In the welded base of a band saw, this part catches the coolant under the work and closes the front of the coolant tank. Datum: the saw's swivel axis at the base's underside; x to the rear, z up.
- Side plates: inner faces at y ±242, rims 173 high from x -386 to 89.
- Floor: upper face at z 3.
- Tank: from x 104 to a rear wall at x 342, full width, 11 litres, tight. Coolant must run into it.
- Swivel ring: sits at z 146. Its four M6 screws at x and y ±36 go into a 12.7 mm plate beneath. A 25 mm spindle passes down the axis.
- Vise support: a plate with its front face at x -383, two M8 screws at y 64 and 118, z 160. An 80 kg bar lying 105 mm from the axis loads it with 785 x 105 / 383 = 215 N.
- 2,000 a year.

One sheet does three jobs here: tray, front lip and tank wall. It is cut by laser and bent twice, up at the front and down at the rear. The rear leg reaches the floor and is the tank's front wall, so there is no seam at the edge where the coolant runs over. With that wall at x 104, 11 litres stand 96 mm deep (238 x 484 x 96 mm).

The front lip rises 27 mm above the deck, level with the side rims. Coolant can leave only to the rear. The lip also carries the vise support. Taken alone as a beam between the side plates, it sees about 50 N/mm² from the 215 N.

S235 of 3.04 mm suits the continuous welds along the sides and the floor. The swivel's load goes into the thick plate below, and the deck is clamped between ring and plate. It has 6.6 mm holes for the ring's screws and 27 mm for the spindle.

The part in OpenSCAD (millimetres):

```openscad
// Deck.

$fn = 96;

SHEET_THICK = 3.04;
CLEAR_6 = 6.6;
CLEAR_8 = 9;
STAND_W = 490;
TRAY_FRONT = -386;
SIDE_Y = STAND_W / 2;
INNER_Y = SIDE_Y - SHEET_THICK;
DECK_H = 146;
RIM_H = 173;
DECK_END = 104;
RING_SCREW_XY = [for (x = [-36, 36], y = [-36, 36]) [x, y]];
SUPPORT_SCREW_Y = 27;
SUPPORT_LOW_Z = 160;
SPINDLE_D = 25;
VISE_Y = 91;

DECK_UNDER = DECK_H - SHEET_THICK;
eps = 0.1;

function arc(c, r, from, to, steps = $fn / 4) =
    [for (i = [0 : steps]) let (a = from + (to - from) * i / steps) c + r * [cos(a), sin(a)]];

// Side view of the sheet, bent with an inside radius of its thickness
module section() {
    t = SHEET_THICK;
    front_bend = [TRAY_FRONT + 2 * t, DECK_UNDER + 2 * t];
    rear_bend = [DECK_END - 2 * t, DECK_H - 2 * t];
    polygon(concat(
        [[TRAY_FRONT, RIM_H]],
        arc(front_bend, 2 * t, 180, 270),
        arc(rear_bend, t, 90, 0),
        [[DECK_END - t, t], [DECK_END, t]],
        arc(rear_bend, 2 * t, 0, 90),
        arc(front_bend, t, 270, 180),
        [[TRAY_FRONT + t, RIM_H]]
    ));
}

module deck_hole(d, place = [0, 0]) {
    translate([place[0], place[1], DECK_UNDER - eps])
        cylinder(d = d, h = SHEET_THICK + 2 * eps);
}

module deck() {
    difference() {
        // its rear leg is the tank's front wall
        rotate([90, 0, 0])
            linear_extrude(height = 2 * INNER_Y, center = true)
                section();

        deck_hole(SPINDLE_D + 2);
        for (p = RING_SCREW_XY)
            deck_hole(CLEAR_6, p);

        for (side = [-1, 1])
            translate([TRAY_FRONT - eps, VISE_Y + side * SUPPORT_SCREW_Y, SUPPORT_LOW_Z])
                rotate([0, 90, 0])
                    cylinder(d = CLEAR_8, h = SHEET_THICK + 2 * eps);
    }
}

deck();
```
